Under a tilting welding table, this part encloses an oil-filled worm drive and holds the table's spindle. Datums are the spindle's axis and the underside of a 12 mm plate from which the part hangs, by a 140 mm bore and four M12 screws at ±70 mm both ways. Downward from there, a 30212 bearing's cup ends at 26.75 mm; the worm's axis is at 68 mm, 100 mm to the side; a cover with a 168 mm spigot closes the bottom at 111 mm, with M8 screws at ±70 mm. A 90 × 110 × 12 mm seal ends flush with the plate's top. The wheel is 162.4 mm across. The worm's 62 mm bearings have caps seated 98 mm in front of the spindle and 128 mm behind, each on M6 threads at ±27 mm. Cradle walls stand 138 mm to each side; ribs hang 30 mm below the plate. The table brings 6.5 kN and 880 N m. Yearly need: 200.

A round wheel chamber crossed by a worm tunnel is a natural casting, so I use sand-cast iron with a single core for both. The mould parts on the worm's axis, and the walls draw away from there at 1.2 degrees.

The chamber's radius of 85 mm clears the wheel by 3.8 mm, inside a wall of 8 to 9 mm. The worm's barrel is 72 mm square. That leaves 5 mm of iron round the 62 mm bores, and 2 mm to both the cradle wall and the ribs.

A 139.88 mm pilot rises into the plate and centres the box. Bearing and seal share one 109.98 mm bore through it, finished in one setting.

The table's load pulls on the M12 screws, hardest when it leans toward a corner: 6.5 / 4 + 0.88 / (2 × 0.099) = 6.1 kN on the worst. Their threads are 22 mm deep, in posts at the corners. Top, bottom and both ends are milled, and the bearing seats ground.

The part in CadQuery (millimetres):

```python
"""Rotation housing, as it hangs with the table level: z runs up the spindle's axis from the tilt axis, so the plate's underside is at z = 191; x points to the worm, y to the rear."""

import math
import cadquery as cq

DRAFT = 1.2  # sand castings, from the parting
CAST_FILLET = 2
FIT = 0.02  # pressed bearing rings on ground seats, and dowels in holes reamed under size
WIDE_PILOT = 0.12
LEAD_IN = 0.8  # chamfer on seats and shoulders
PITCH = {6: 1, 8: 1.25, 12: 1.75}
TAP_CRADLE, TAP_ROTATION_COVER = (12, 22), (8, 16)  # blind threads: size and depth


def square(x, y=None):
    """The four corners of a centred hole pattern."""
    return [(a * x, b * (y or x)) for a, b in ((1, 1), (-1, 1), (-1, -1), (1, -1))]


B30206_OD = 62
B30212_OD, B30212_T = 110, 23.75

# rotation worm
CENTRES = 100
FRONT, REAR = 62, 100
FRONT_FACE, REAR_FACE = 98, 128
SCREW, SCREWS, TAPPED = 6, square(27), 14

CRADLE_UNDER, CRADLE_PLATE, CRADLE_PILOT = 191, 12, 140
CRADLE_TOP = CRADLE_UNDER + CRADLE_PLATE

BOX_R, BOX_POST, BOX_SCREWS = 94, 14, square(70)
BOX_BOTTOM, BOX_MID, BOX_ROOF = 80, 123, 156
BOX_BARREL, BOX_MOUTH, BOX_ROOM = 36, 168, 85
CORE_EDGE = 0.4

TOP_BEARING_Z = 188 - B30212_T
PILOT_R = (CRADLE_PILOT - WIDE_PILOT) / 2


def polar(r, degrees):
    a = math.radians(degrees)
    return r * math.cos(a), r * math.sin(a)


def lugged(r, lug, reach, blend=8):
    """A round flange with a lug at each screw; the screws lie on the diagonals, at the radius reach."""
    swing = math.degrees(math.acos(((r + blend) ** 2 + reach**2 - (lug + blend) ** 2) / (2 * (r + blend) * reach)))

    def on_lug(at, side):
        # where the blend runs into the lug
        cx, cy = polar(reach, at)
        bx, by = polar(r + blend, at + side * swing)
        share = lug / (lug + blend)
        return cx + (bx - cx) * share, cy + (by - cy) * share

    outline = cq.Workplane("XY").moveTo(*polar(r, swing - 45))
    for at in (45, 135, 225, 315):
        outline = (
            outline.threePointArc(polar(r, at - 45), polar(r, at - swing))
            .tangentArcPoint(on_lug(at, -1), relative=False)
            .threePointArc(polar(reach + lug, at), on_lug(at, 1))
            .tangentArcPoint(polar(r, at + swing), relative=False)
        )
    return outline.close()


def drawn(high):
    """The box's outline that rises from z = 0 with draft."""
    return lugged(BOX_R, BOX_POST, math.hypot(*BOX_SCREWS[0])).extrude(high, taper=DRAFT)


def tap(part, plane, points, d, depth):
    """Blind threads down from a plane, with their tap drills running on."""
    for size, deep in ((d, depth), (d - PITCH[d], depth + 2 * PITCH[d])):
        part = part.cut(cq.Workplane(plane).pushPoints(points).circle(size / 2).extrude(-deep))
    return part


# the outside of the rotation housing; it parts on the worm's axis
upper = drawn(CRADLE_UNDER - BOX_MID).translate((0, 0, BOX_MID))
lower = drawn(BOX_MID - BOX_BOTTOM).rotate((0, 0, 0), (1, 0, 0), 180).translate((0, 0, BOX_MID))

narrow = BOX_BARREL - BOX_BARREL * math.tan(math.radians(DRAFT))
barrel = (
    cq.Workplane("XZ", origin=(CENTRES, REAR_FACE, BOX_MID))
    .polyline([
        (BOX_BARREL, 0), (narrow, BOX_BARREL), (-narrow, BOX_BARREL),
        (-BOX_BARREL, 0), (-narrow, -BOX_BARREL), (narrow, -BOX_BARREL),
    ])
    .close()
    .extrude(FRONT_FACE + REAR_FACE)
)

# the inside corners all round, where the barrel meets the box
barrel_roots = cq.selectors.BoxSelector(
    (CENTRES - BOX_BARREL - 1, -85, BOX_MID - BOX_BARREL - 1),
    (BOX_R + 2, 85, BOX_MID + BOX_BARREL + 1),
)
housing = upper.union(lower).union(barrel).edges(barrel_roots).fillet(CAST_FILLET + 1)

pilot = (
    cq.Workplane("XY", origin=(0, 0, CRADLE_UNDER))
    .circle(PILOT_R)
    .extrude(CRADLE_PLATE)
    .faces(">Z")
    .edges()
    .chamfer(LEAD_IN)
)
housing = housing.union(pilot)

# mouth, room and top bearing seat
mouth_r = BOX_MOUTH / 2
seat_r = (B30212_OD - FIT) / 2
room = (
    cq.Workplane("XZ")
    .polyline([
        (0, BOX_BOTTOM),
        (mouth_r + LEAD_IN, BOX_BOTTOM),
        (mouth_r, BOX_BOTTOM + LEAD_IN),
        (mouth_r, BOX_BOTTOM + 8),
        (BOX_ROOM - CORE_EDGE, BOX_BOTTOM + 8),
        (BOX_ROOM, BOX_BOTTOM + 8 + CORE_EDGE),
        (BOX_ROOM, BOX_ROOF - CORE_EDGE),
        (BOX_ROOM - CORE_EDGE, BOX_ROOF),
        (50, BOX_ROOF),
        (50, TOP_BEARING_Z),
        (seat_r, TOP_BEARING_Z),
        (seat_r, CRADLE_TOP - LEAD_IN),
        (seat_r + LEAD_IN, CRADLE_TOP),
        (0, CRADLE_TOP),
    ])
    .close()
    .revolve(360, (0, 0, 0), (0, 1, 0))
)

# worm's tunnel, with a bearing seat at each end
worm_r = B30206_OD / 2
tunnel = (
    cq.Workplane("XY", origin=(CENTRES, 0, BOX_MID))
    .polyline([
        (0, -FRONT_FACE),
        (worm_r + LEAD_IN, -FRONT_FACE),
        (worm_r, -FRONT_FACE + LEAD_IN),
        (worm_r, -FRONT + 3),
        (worm_r + 0.5, -FRONT + 3),
        (worm_r + 0.5, REAR - 3),
        (worm_r, REAR - 3),
        (worm_r, REAR_FACE - LEAD_IN),
        (worm_r + LEAD_IN, REAR_FACE),
        (0, REAR_FACE),
    ])
    .close()
    .revolve(360, (0, 0, 0), (0, 1, 0))
)
housing = housing.cut(room).cut(tunnel)

housing = tap(housing, cq.Plane((0, 0, CRADLE_UNDER), (1, 0, 0), (0, 0, 1)), BOX_SCREWS, *TAP_CRADLE)
housing = tap(housing, cq.Plane((0, 0, BOX_BOTTOM), (1, 0, 0), (0, 0, -1)), BOX_SCREWS, *TAP_ROTATION_COVER)
for side, y in ((-1, -FRONT_FACE), (1, REAR_FACE)):
    housing = tap(housing, cq.Plane((CENTRES, y, BOX_MID), (1, 0, 0), (0, side, 0)), SCREWS, SCREW, TAPPED)

result = housing
```
